Three motor wires, each 1.1 mm thick and lying side by side at 1.3 mm pitch, run along the underside of each arm of a small drone, and need holding and covering between 16 and 30 mm from the motor's axis. The strut they follow is 6 to 7 mm wide there and, on the rear arms, pocketed along its middle, up to 2.5 mm from the wires' centre line, so only its rims are flat. Rotor inlet air streams past, the wires must stay visible for inspection, the cover must peel off for repairs, and with four to a craft the need is 24,000 a year.

A channel over the wires, taped to the strut's rims, holds them without a hole in the arm and peels off for repair. I mould it in clear polycarbonate: chafed insulation shows through, and tape sticks to it better than to nylon.

Inside, the channel is 4.6 wide and 1.6 deep. The three wires take 3.7 by 1.1, so they lie flat without being pinched. Walls of 1 mm put the two flanks 2.3 to 3.3 from the centre line, where at least 0.6 of each lies on the strut's flat rims for the tape. Overall it is 6.6 wide, about the width of the strut, and 14 long.

The outer edges are rounded to 1.2 for the passing air. With nothing undercut, a plain two-plate mould is enough, which suits so small a part. Upright flanks, ends and channel walls would drag in the mould and scuff the clear plastic, so each has 1° of draft, narrowing away from the open face, which keeps its size; the channel's floor is still 4.5 wide.

The model, in CadQuery:

```python
"""Wire guard. x runs along the strut, with the origin 23 mm from the motor's axis; the open face lies on the strut's underside at z = 0, and the channel hangs below."""

import cadquery as cq

WIRE_GUARD = (14, 6.6, 2.6)
WIRE_GUARD_WALL = 1
LEAN = 0.0175  # 1° of draft: how far each side leans in per mm of depth


def hanging(across, depth):
    """Corners of a section that hangs from the open face and narrows by the draft."""
    top, foot = across / 2, across / 2 - depth * LEAN
    return [(-foot, -depth), (foot, -depth), (top, 0), (-top, 0)]


length, width, height = WIRE_GUARD
ends = cq.Workplane("XZ").polyline(hanging(length, height)).close().extrude(width, both=True)
groove = (
    cq.Workplane("YZ")
    .polyline(hanging(width - 2 * WIRE_GUARD_WALL, height - WIRE_GUARD_WALL))
    .close()
    .extrude(length, both=True)
)

result = (
    cq.Workplane("YZ")
    .polyline(hanging(width, height))
    .close()
    .extrude(length / 2, both=True)
    .intersect(ends)
    .edges("|X")
    .edges("<Z")
    .fillet(1.2)
    .cut(groove)
    .edges("|X")
    .filter(lambda e: abs(e.Center().z - (WIRE_GUARD_WALL - height)) < 0.01)
    .fillet(0.4)
)
```
